Two 12 × 21 × 5 mm ball bearings carry a robot's hand in a 21 mm bore, and this ring keeps their outer rings apart, with the bearings' centres 9 to 12 mm from each other. Spindle and bearings go in from the hand's side as one stack, and an M3 set screw through the wall of the bore, square to the axis, holds that stack by this ring alone, whichever way the ring has turned; it bears the hand and payload, 5.4 N, when the arm hangs, and the stack must come out again for service. The inner rings, about 14.9 mm across, turn freely beside it. Five a year, in dry rooms.

A plain ring faced at both ends does the spacing, and it is quickly turned from aluminium bar.

I make it 5 mm long, which puts the bearings' centres 10 mm apart. The 15.5 mm bore clears the turning inner rings by 0.3 mm all round, so only the outer rings are touched. The outside is 20.94 mm, a sliding fit in the 21 mm bore.

The set screw decides the rest. On a plain surface its tip would raise a burr, and the ring would then jam on its way out. A groove 3.2 mm wide and 0.67 mm deep runs right round instead: the 3 mm screw finds it at any angle, its mark stays below the surface, and the groove's sides hold the stack along the axis even if the screw loosens a little. Under the groove 2 mm of wall remains, ample for 5.4 N.

The part in build123d (millimetres):

```python
"""Bearing spacer."""

from build123d import *

WRIST_BEARING = (12, 21, 5)  # 6801
SPACER_L, SPACER_BORE = 5, 15.5


def both_sides(half):
    """An outline from its half, mirrored about X."""
    return half + [(x, -y) for x, y in reversed(half)]


def profile(points):
    """A half section (radius, height), to be revolved about Z."""
    with BuildSketch(Plane.XZ, mode=Mode.PRIVATE) as half:
        Polygon(*points, align=None)
    return half.sketch


SPACER_GROOVE = (19.6, 3.2)  # for the set screw's tip

outer = WRIST_BEARING[1] / 2 - 0.03
half = [(SPACER_GROOVE[0] / 2, SPACER_GROOVE[1] / 2), (outer, SPACER_GROOVE[1] / 2), (outer, SPACER_L / 2), (SPACER_BORE / 2, SPACER_L / 2)]
with BuildPart() as spacer:
    revolve(profile(both_sides(half)), Axis.Z)

result = spacer.part
```
